At the foot of each of a drone's four legs, a strut has to be joined to a skid.

1. Strut: tube, 25 mm outside diameter. Skid: tube, 16 mm outside diameter, running through the joint.
2. The axes cross at right angles; take the crossing as datum. The strut's end is 12.5 mm from it.
3. The strut leans 20 degrees from the vertical, across the skid. The skid's axis is 17.5 mm above the ground, and the joint must not touch down.
4. A hard landing brings 450 N up through each leg. The skid may slide outward.
5. The joint is permanent, but the skid must be held in place while adhesive sets.
6. Wet grass, grit and salt are normal.
7. 800 a year.

Two round tubes at right angles can share one round body, so I turn it from 30 mm 6061 bar and cross-bore it; anodising protects it outdoors.

The strut sits in a 25.1 mm cup, 20.5 mm deep, with walls of 2.45 mm. The skid passes through a 16.1 mm bore. Both have 0.1 mm of play for adhesive. Between the bores stays 4.45 mm of metal with an M4 thread. A set screw 4 mm long goes in through the cup, grips the skid while the glue cures, and then lies hidden under the strut.

Towards the ground the body tapers from 30 to 12 mm and ends 10 mm under the axis. With the leg's lean of 20 degrees, its lowest edge is then about 6 mm above the ground.

The model, in build123d:

```python
"""Skid tee."""

from build123d import *

SEAT_PLAY = 0.1
SKID_D = 16
STRUT_D = 25
TEE_D, TEE_TOP, TEE_SEAT, TEE_NOSE = 30, 33, 12.5, (12, -10, 2)
Y = Vector(0, 1, 0)
Z = Vector(0, 0, 1)


def profile(corners, plane=Plane.XY):
    """A polygon on a plane; a corner with a third number is rounded to that radius."""
    with BuildSketch(plane) as sketch:
        with BuildLine():
            Polyline(*(corner[:2] for corner in corners), close=True)
        make_face()
        for corner in corners:
            if len(corner) > 2:
                fillet(sketch.vertices().sort_by_distance(corner[:2])[0], corner[2])
    return sketch.sketch


def turned(corners, mode=Mode.ADD):
    """An outline in radius and z, about the z axis."""
    revolve(profile(corners, Plane.XZ), Axis.Z, mode=mode)


def rods(d, length, starts, way=Z, mode=Mode.ADD):
    with Locations(*(Plane(origin=start, z_dir=way).location for start in starts)):
        Cylinder(d / 2, length, align=(Align.CENTER, Align.CENTER, Align.MIN), mode=mode)


def holes(d, depth, starts, way=Z):
    rods(d, depth, starts, way, Mode.SUBTRACT)


nose_d, low, shoulder = TEE_NOSE
seat = (STRUT_D + SEAT_PLAY) / 2
with BuildPart() as part:
    turned([(0, low), (nose_d / 2, low), (TEE_D / 2, shoulder), (TEE_D / 2, TEE_TOP), (seat + 0.5, TEE_TOP), (seat, TEE_TOP - 0.5), (seat, TEE_SEAT), (0, TEE_SEAT)])
    holes(SKID_D + SEAT_PLAY, TEE_D, [(0, -TEE_D / 2, 0)], Y)
    holes(4, TEE_SEAT, [(0, 0, 0)])  # the set screw lies under the strut

result = part.part
```
